Three 4.8 mm motor leads are joined to winding tails by splices 5.6 mm across and 7 mm long, and each splice must be potted apart from the others to stop water that creeps along the strands. The leads stand at radius 23.5 mm, at 70, 90 and 110°. Heights run forward from the stator's insulating end plate: the windings, which lie within 25.7 mm of the axis, reach 7.5 mm, the splices lie from 12.8 to 19.8 mm, and a carrier's web is at 24.3 mm. That carrier slides over this piece and takes its angle from it. The end plate has a notch 3.4 mm wide at 90°, from radius 25.6 mm out to its rim at 28.2 mm; the housing's bore is 58 mm. The piece is threaded on over the leads after soldering, for 3,000 motors a year.

Three deep cups in a curved insulating block suit injection moulding. PA6-GF30 is stiff enough to guide the carrier.

- Each well is 11.5 mm deep: 3 mm over the lead's jacket, 7 mm for the splice and 1.5 mm over the tail. It tapers from 6.7 to 6.4 mm, so resin surrounds the splice and the core pulls out. About 1.5 mm of wall stands between wells at their mouths.
- The wells open toward the stator. A 1.3 mm roof with 4.8 mm holes fits round the jackets, so resin stays in when it is poured with the leads hanging down.
- The block is 9.8 mm wide, with 0.75° of draft and a chamfered top that leads the carrier on.
- A curved leg, 1.4 mm thick at the block and 1.1 mm at its foot, carries the block past the windings, outside them. Its tab, 3.2 mm wide, sits in the end plate's notch and fixes the angle.

The model, in OpenSCAD:

```openscad
// Splice holder. It slides down the leads and over the splices; its wells are open toward the stator.
//
// z = 0 is at the wells' mouths, 11.3 mm forward of the end plate. Names in _Z are measured from the
// front cap's face, 37.8 mm forward of that plate.

$fn = 96;
eps = 0.01;

LEAD_IN = 0.5;
CAP_T = 11;
LEAD_D = 4.8;  // 12 AWG in silicone
LEAD_R = 23.5;
LEAD_ANGLES = [110, 90, 70];
CARRIER_WEB = 2.5;
STATOR_Z = -39;
PLATE_T = 1.2;
TOP_TOOTH = 90;
SPLICE_L = 7;
// how far the resin reaches along the lead's jacket and along the tail
JACKET_L = 3;
RESIN_COVER = 1.5;
WELL_D = 6.4;
WELL_MOUTH = 6.7;
WELL_ROUND = 0.5;
WELL_DEPTH = JACKET_L + SPLICE_L + RESIN_COVER;
HOLDER_W = 9.8;
HOLDER_TOP = 1.3;
HOLDER_DRAFT = 0.75;
HOLDER_PLAY = 0.2;
HOLDER_H = WELL_DEPTH + HOLDER_TOP;
// the leg's tab lies in a notch of the end plate
LEG_R = 27.6;
LEG_T = 1.4;
TAB_W = 3.2;
TAB_T = 0.9;
TAB_H = 1;
CARRIER_Z = -CAP_T;
HOLDER_Z = CARRIER_Z - CARRIER_WEB - HOLDER_PLAY - HOLDER_H;

foot = STATOR_Z + PLATE_T - HOLDER_Z;

function polar(r, angle) = [r * cos(angle), r * sin(angle)];

// Half the width of a drafted wall at height z.
function drafted(width, z) = width / 2 - abs(z) * tan(HOLDER_DRAFT);

// Outline of a round-ended slot along the three leads, counterclockwise.
function slot_arc(radius, half) =
    let (first = LEAD_ANGLES[2], last = LEAD_ANGLES[0], step = 360 / $fn)
    concat(
        [for (a = [first:last]) polar(radius + half, a)],
        [for (i = [1:$fn / 2 - 1]) polar(radius, last) + polar(half, last + i * step)],
        [for (a = [last:-1:first]) polar(radius - half, a)],
        [for (i = [1:$fn / 2 - 1]) polar(radius, first) + polar(half, first + 180 + i * step)]
    );

// A curved wall along the three leads, through sections of [half width, z] from the bottom up.
module arc_wall(radius, sections) {
    rings = [for (s = sections) [for (p = slot_arc(radius, s[0])) [p[0], p[1], s[1]]]];
    n = len(rings[0]);
    top = len(rings) - 1;
    polyhedron(
        points = [for (ring = rings) for (p = ring) p],
        faces = concat(
            [[for (i = [0:n - 1]) i]],
            [for (k = [0:top - 1]) for (i = [0:n - 1])
                let (j = (i + 1) % n)
                [k * n + i, (k + 1) * n + i, (k + 1) * n + j, k * n + j]],
            [[for (i = [n - 1:-1:0]) top * n + i]]
        )
    );
}

module holder_body() {
    chamfer_z = HOLDER_H - LEAD_IN * cos(HOLDER_DRAFT);
    arc_wall(LEAD_R, [
        [HOLDER_W / 2, 0],
        [drafted(HOLDER_W, chamfer_z), chamfer_z],
        [drafted(HOLDER_W, HOLDER_H) - LEAD_IN, HOLDER_H]
    ]);
}

module leg() {
    arc_wall(LEG_R, [
        [drafted(LEG_T, foot), foot],
        [LEG_T / 2, 0],
        [LEG_T / 2, eps]
    ]);
}

module tab() {
    translate([0, 0, foot - TAB_H])
        linear_extrude(TAB_H + eps)
            translate(polar(LEG_R, TOP_TOOTH))
                hull()
                    for (side = [-1, 1])
                        translate([side * (TAB_W - TAB_T) / 2, 0])
                            circle(d = TAB_T);
}

module well() {
    taper = atan((WELL_MOUTH - WELL_D) / 2 / WELL_DEPTH);
    round_at = [
        WELL_D / 2 + WELL_ROUND * tan(taper) - WELL_ROUND / cos(taper),
        WELL_DEPTH - WELL_ROUND
    ];
    steps = 24;
    rotate_extrude()
        polygon(concat(
            [[0, -eps], [WELL_MOUTH / 2, -eps], [WELL_MOUTH / 2, 0]],
            [for (i = [0:steps]) round_at + polar(WELL_ROUND, taper + (90 - taper) * i / steps)],
            [[0, WELL_DEPTH]]
        ));
}

difference() {
    union() {
        holder_body();
        leg();
        tab();
    }
    for (a = LEAD_ANGLES)
        translate(polar(LEAD_R, a)) {
            well();
            cylinder(d = LEAD_D, h = HOLDER_H + eps);
        }
}
```
